At the back of a quadcopter's main plate, this piece holds the radio receiver and its T-shaped aerial. Heights run from the floor and y runs aft from the craft's centre: the plate lies between z 3.6 and 6 mm, its rear edge at y 24 with an ear of 3.4 mm radius round a post 3.5 mm across at y 24.5, and a screw head 3.5 mm across and 1.3 mm high sits under that ear. The guard above starts at z 18. The receiver measures 12 x 3 x 11 mm; the aerial is a rod 1.5 mm thick and 55 mm long, which must lie crosswise, well clear of the board, and come out by hand. In a 50 g stop the two pull with less than 1 N. No screw is to spare for it; 300 a year.

The forces are tiny, so the work is in holding things without screws. Printed PA12 makes springs and pockets in one piece.

The mount slides on from behind. A 2.65 mm slot takes the 2.4 mm plate, with a 1.15 mm lip beneath that is cut away round the screw head. Above the plate a slit collar, bored 3.3 mm, takes the 3.5 mm post, which is pressed in from above. It grips over only 1.2 mm, so the slot keeps the mount level.

The receiver stands in an open-topped pocket with 1.1 mm walls and 0.25 mm of play a side, taped to the front wall.

Two prongs carry the aerial at y 42, which is 14 mm behind the plate's ear. Each is slit into two leaves 1.7 mm thick. The rod snaps through a 0.9 mm throat into a 1.3 mm seat. Passing the throat bends each leaf by 0.3 mm, at about 4 N and 21 MPa, so it comes out again unharmed.

CAD program (CadQuery, mm):

```python
"""Receiver mount."""

import cadquery as cq

SKID_H = 3.6  # from the floor to the main plate
MAIN_T = 2.4
MAIN_TOP = SKID_H + MAIN_T
SHORT_R = 24.5  # short standoffs, on the x and y axes
PLAY = 0.25  # each side, between a print and what it hugs
GRIP = 0.2  # by which a print's spring is drawn closer than what it holds
ARM_END = [(33.5, 38.5), (20, 27.2), (0, 24)]  # its front or rear edge, from the pad to the middle
POST_EAR = 3.4  # round each short standoff
POST_D = 3.5  # over the knurl
CLAMP_D, CLAMP_GAP = 5.7, 1.2  # a print's slit collar on a standoff
HEAD_BORE = 4.3
FORK_Z = (2.2, 7.2)
FORK_X = (8.6, 11.8)
FORK_Y = (28.2, 31.2, 45)  # cross bar from and to; ends of the prongs
DIPOLE_Y = 42
DIPOLE_Z = 4.7
DIPOLE_D = 1.5
DIPOLE_SEAT, DIPOLE_THROAT, PRONG_MOUTH = DIPOLE_D - GRIP, 0.9, 2  # the prongs spring over the antenna, and pinch it
PRONG_SLIT = (34.2, 40.8, 1.6)  # from, to, height: it makes a stiff prong into two leaves
RECEIVER = (12, 3, 11)
POCKET_WALL, POCKET_TOP = 1.1, 11.5  # the receiver is taped to its front wall
JAW_TOP, JAW_ROOT, JAW_NECK = 8.4, 8, 4  # top of the collar, half width of the heel, width of the collar's neck
RECEIVER_Y = FORK_Y[0] + POCKET_WALL + RECEIVER[1] / 2
BOTTOM = (True, True, False)


def main_rear():
    """The rear of the main plate, with play all round: the arms' edge, and the ear round the short standoff."""
    (pad_x, pad_y), (mid_x, mid_y), middle = ARM_END
    base, thickness = SKID_H - PLAY, MAIN_T + PLAY
    ear = (
        cq.Workplane(cq.Plane(origin=(0, SHORT_R, base), xDir=(0, -1, 0), normal=(0, 0, 1)))
        .circle(POST_EAR + PLAY)
        .extrude(thickness)
    )
    return (
        cq.Workplane("XY", origin=(0, 0, base))
        .moveTo(-pad_x, pad_y)
        .threePointArc((-mid_x, mid_y), middle)
        .threePointArc((mid_x, mid_y), (pad_x, pad_y))
        .lineTo(pad_x, 0)
        .lineTo(-pad_x, 0)
        .close()
        .offset2D(PLAY)
        .extrude(thickness)
        .union(ear)
        .edges("|Z")
        .filter(lambda e: abs(e.Center().x) < POST_EAR + 1 and e.Center().y > SHORT_R - 1)
        .fillet(2.5 - PLAY)
    )


def clamp_bore(height):
    """What is cut from a collar so that it grips a standoff: a tight bore with a lead-in at both ends, and the slit."""
    radius, lead = (POST_D - GRIP) / 2, 0.3
    slit = cq.Workplane("XY", origin=(0, -POST_D / 2, 0)).box(CLAMP_GAP, POST_D, height, centered=BOTTOM)
    return (
        cq.Workplane("XZ")
        .polyline([(0, 0), (radius + lead, 0), (radius, 2 * lead), (radius, height - 2 * lead), (radius + lead, height), (0, height)])
        .close()
        .revolve(360, (0, 0), (0, 1))
        .union(slit)
    )


low, high = FORK_Z
start, bar, end = FORK_Y
inner, outer = FORK_X
between_prongs = (
    cq.Workplane("XY", origin=(0, bar, low))
    .box(2 * inner, end, high - low, centered=(True, False, False))
    .edges("|Z and <Y")
    .fillet(1)
)
fork = (
    cq.Workplane("XY", origin=(0, start, low))
    .box(2 * outer, end - start, high - low, centered=(True, False, False))
    .edges("|Z and <Y")
    .fillet(3)
    .cut(between_prongs)
)

# The heel fits the main plate's rear edge; a lip lies under the plate, clear of the screw's head, and a slit collar above it
heel_depth = start - SHORT_R + 2
heel = (
    cq.Workplane("XY", origin=(0, 0, low))
    .moveTo(0, start - heel_depth / 2)
    .rect(2 * JAW_ROOT, heel_depth)
    .extrude(MAIN_TOP - low)
    .moveTo(0, SHORT_R)
    .circle(POST_EAR)
    .extrude(MAIN_TOP - low)
    .moveTo(0, SHORT_R)
    .circle(HEAD_BORE / 2)
    .cutThruAll()
    .cut(main_rear())
)

jaw_height = JAW_TOP - MAIN_TOP
collar = (
    cq.Workplane("XY", origin=(0, SHORT_R, MAIN_TOP))
    .circle(CLAMP_D / 2)
    .extrude(jaw_height)
    .moveTo(0, (start - SHORT_R) / 2)
    .rect(JAW_NECK, start - SHORT_R)
    .extrude(jaw_height)
    .cut(clamp_bore(jaw_height).translate((0, SHORT_R, MAIN_TOP)))
)

pocket = cq.Workplane("XY", origin=(0, RECEIVER_Y + PLAY, low)).box(
    RECEIVER[0] + 2 * (PLAY + POCKET_WALL), RECEIVER[1] + 2 * (PLAY + POCKET_WALL), POCKET_TOP - low, centered=BOTTOM
)
receiver = cq.Workplane("XY", origin=(0, RECEIVER_Y + PLAY, SKID_H)).box(
    RECEIVER[0] + 2 * PLAY, RECEIVER[1] + 2 * PLAY, RECEIVER[2], centered=BOTTOM
)

# the antenna snaps in from behind, between the two leaves of each prong
root, tip, height = PRONG_SLIT
mouth = end - DIPOLE_Y
antenna = (
    cq.Workplane("YZ", origin=(0, DIPOLE_Y, DIPOLE_Z))
    .moveTo((root + tip) / 2 - DIPOLE_Y, 0)
    .slot2D(tip - root, height)
    .extrude(outer, both=True)
    .moveTo(0, 0)
    .circle(DIPOLE_SEAT / 2)
    .extrude(outer, both=True)
    .moveTo(0, 0)
    .rect(2 * mouth, DIPOLE_THROAT)
    .extrude(outer, both=True)
    .polyline([(1, DIPOLE_THROAT / 2), (1, -DIPOLE_THROAT / 2), (mouth, -PRONG_MOUTH / 2), (mouth, PRONG_MOUTH / 2)])
    .close()
    .extrude(outer, both=True)
)

result = fork.union(heel).union(collar).union(pocket).cut(receiver).cut(antenna)
```
